- Brings a mains cable into the side of a plastic actuator.
- Datum: the conduit's axis is x, with x = 0 at the output shaft; z points to the actuator's front.
- Takes a gland with a 1/2-14 NPSM male thread, 10 mm long.
- Sits in a pocket of the cover: 27.3 mm wide, from x 74.9 outward, open at the case's end wall (x 94). Floor at z -0.6; the cover's face at z 13.
- A rubber gasket on that floor, x 76 to 92.6, stands 0.3 mm proud and has to be squeezed flush.
- Three 2 mm cores go down through a 7 mm hole in the floor at x 82.5, y 0.
- Two 2.9 mm tapping screws come up through the floor at x 86, y ±9, and reach 6.6 and 9.8 mm in.
- Drips from above, which is +y once the actuator is mounted (up and down elsewhere here run along z); no earth wire.
- 5,000 a year.

Mains cores without an earth call for an insulating, flame-retardant material that also takes a thread, so it is PA6 V0, moulded. A side core forms the conduit's bore and the cores' tunnel, and the 1/2-14 thread is tapped afterwards, 13 mm deep for a 10 mm gland.

The block is 27 mm square and fills the pocket. Outside the case it becomes a 26 mm barrel that ends at x 120, with 2.5 mm of wall over the thread, and just under 2 mm where the 0.6 mm deep grooves run round it. An 8.4 mm tunnel, 5 mm off the conduit's axis, leads the cores into the room above the floor's hole.

A solid block would sink as it cools, so it is cored from below to walls of about 2 to 3 mm. The tunnel's surround differs: about 1.5 mm under the tunnel, and 4.4 mm over it, where the front face may still sink a little. What remains is a rim that presses the gasket, and two screw bosses with 2.2 mm pilot holes, closed at the top so that no water follows the screws. A heel reaches down outside the end wall.

CAD program (FreeCAD, mm):

```python
"""Conduit fitting. Its x is the conduit's axis. The block is screwed into the cover's pocket, and its heel reaches down past the end wall."""

import math
import FreeCAD as App
import Part
from FreeCAD import Vector

TAIL = 94.5
WALL = 2
DRAFT = 1
FITTING_X, FITTING_Y, FITTING_Z, BLOCK, BLOCK_END, BARREL_D, BARREL_END = 75, -15, 48, 27, 101, 26, 120
FITTING_SEAT, FITTING_WALL, HEEL_X, TUNNEL_D, TUNNEL_Z = 47.4, 2.3, TAIL - 0.4, 8.4, 5
FITTING_SCREWS = [(86, FITTING_Y - 9), (86, FITTING_Y + 9)]
CONDUIT_D = 20.9
CONDUIT_CORE = 19
CONDUIT_TAP = 13

SLOPE = math.tan(math.radians(DRAFT))


def outline(points, z):
    """A closed outline at height z. A point of four numbers ends an arc that passes through the first two."""
    edges = []
    start = Vector(*points[-1][-2:], z)
    for point in points:
        end = Vector(*point[-2:], z)
        if len(point) == 4:
            edges.append(Part.Arc(start, Vector(*point[:2], z), end).toShape())
        else:
            edges.append(Part.makeLine(start, end))
        start = end
    return Part.Wire(edges)


def span(x0, x1, y0, y1, z0, z1):
    """A drafted block by its sides at height z0. It narrows upwards to z1, or widens downwards."""
    wires = []
    for z in (z0, z1):
        g = (z - z0) * SLOPE
        wires.append(outline([(x0 + g, y0 + g), (x1 - g, y0 + g), (x1 - g, y1 - g), (x0 + g, y1 - g)], z))
    return Part.makeLoft(wires, True, True)


def boss(x, y, d, root, tip):
    """A drafted boss or cored hole, d across at the tip, which is above the root."""
    foot = d / 2 + (tip - root) * math.tan(math.radians(DRAFT * 0.6))
    return Part.makeCone(foot, d / 2, tip - root, Vector(x, y, root))


tapped = True

half, inside, seat, roof = BLOCK / 2, BLOCK / 2 - FITTING_WALL, FITTING_SEAT - FITTING_Z, BLOCK / 2 - WALL
screws = [(x, y - FITTING_Y) for x, y in FITTING_SCREWS]


def plan(z):
    """The block's rounded outline at height z, drafted both ways from the middle."""
    g = abs(z) * SLOPE
    x0, x1, y, r = FITTING_X + g, BLOCK_END - g, half - g, 2 - g
    k = r * (1 - math.sqrt(0.5))
    return outline(
        [
            (x1 - r, -y),
            (x1 - k, k - y, x1, r - y),
            (x1, y - r),
            (x1 - k, y - k, x1 - r, y),
            (x0 + r, y),
            (x0 + k, y - k, x0, y - r),
            (x0, r - y),
            (x0 + k, k - y, x0 + r, -y),
        ],
        z,
    )


fitting = Part.makeLoft([plan(-half), plan(0), plan(half)], True, True)
top = max(fitting.Faces, key=lambda face: face.CenterOfMass.z)
fitting = fitting.makeFillet(0.8, top.Edges)
fitting = fitting.cut(span(0, HEEL_X, -BLOCK, BLOCK, seat, seat - half))
# the heel is cored out below the wires' tunnel
fitting = fitting.cut(span(HEEL_X - 0.5, BLOCK_END - FITTING_WALL, -inside, inside, -half, seat))

# the room over the seat goes round the screws' bosses
sx, sy = screws[1]
wires = []
for z in (seat, roof):
    g = (z - seat) * SLOPE
    x0, x1, y = FITTING_X + 2.6 + g, HEEL_X - 3 - g, inside - g
    r = 5.8 / 2 + g
    wires.append(
        outline(
            [
                (x0, -y),
                (sx - r, -y),
                (sx - r, -sy),
                (sx, r - sy, sx + r, -sy),
                (sx + r, -y),
                (x1, -y),
                (x1, y),
                (sx + r, y),
                (sx + r, sy),
                (sx, sy - r, sx - r, sy),
                (sx - r, y),
                (x0, y),
            ],
            z,
        )
    )
room = Part.makeLoft(wires, True, True)
fitting = fitting.cut(room)

# the heel's rooms lie on either side of the tunnel
y0, y1 = TUNNEL_D / 2 + WALL, inside - 0.3
for low, high in [(-y1, -y0), (y0, y1)]:
    fitting = fitting.cut(span(HEEL_X, BLOCK_END - FITTING_WALL - 0.3, low, high, seat, roof))
for x, y in screws:
    fitting = fitting.cut(boss(x, y, 2.2, seat, roof))

along = Vector(1, 0, 0)
points = [(BLOCK_END - 1, 0), (BLOCK_END - 1, BARREL_D / 2)]
for i in range(5):
    x = BLOCK_END + 10 + 2.4 * (i - 2)
    points += [(x - 0.6, BARREL_D / 2), (x, BARREL_D / 2 - 0.6, x + 0.6, BARREL_D / 2)]
k = 1.2 * (1 - math.sqrt(0.5))
points += [
    (BARREL_END - 1.2, BARREL_D / 2),
    (BARREL_END - k, BARREL_D / 2 - k, BARREL_END, BARREL_D / 2 - 1.2),
    (BARREL_END, 0),
]
barrel = Part.Face(outline(points, 0)).revolve(Vector(0, 0, 0), along, 360)
fitting = fitting.fuse(barrel)

fitting = fitting.cut(
    Part.makeCone(
        CONDUIT_CORE / 2 - 0.1, CONDUIT_CORE / 2 + 0.15, BARREL_END - BLOCK_END, Vector(BLOCK_END, 0, 0), along
    )
)
if tapped:
    fitting = fitting.cut(
        Part.makeCylinder(CONDUIT_D / 2, CONDUIT_TAP, Vector(BARREL_END - CONDUIT_TAP, 0, 0), along)
    )
fitting = fitting.cut(
    Part.makeCone(
        TUNNEL_D / 2 - 0.2, TUNNEL_D / 2, BLOCK_END - HEEL_X + 4, Vector(HEEL_X - 4, 0, TUNNEL_Z), along
    )
)

result = fitting.removeSplitter()
Part.show(result)
```
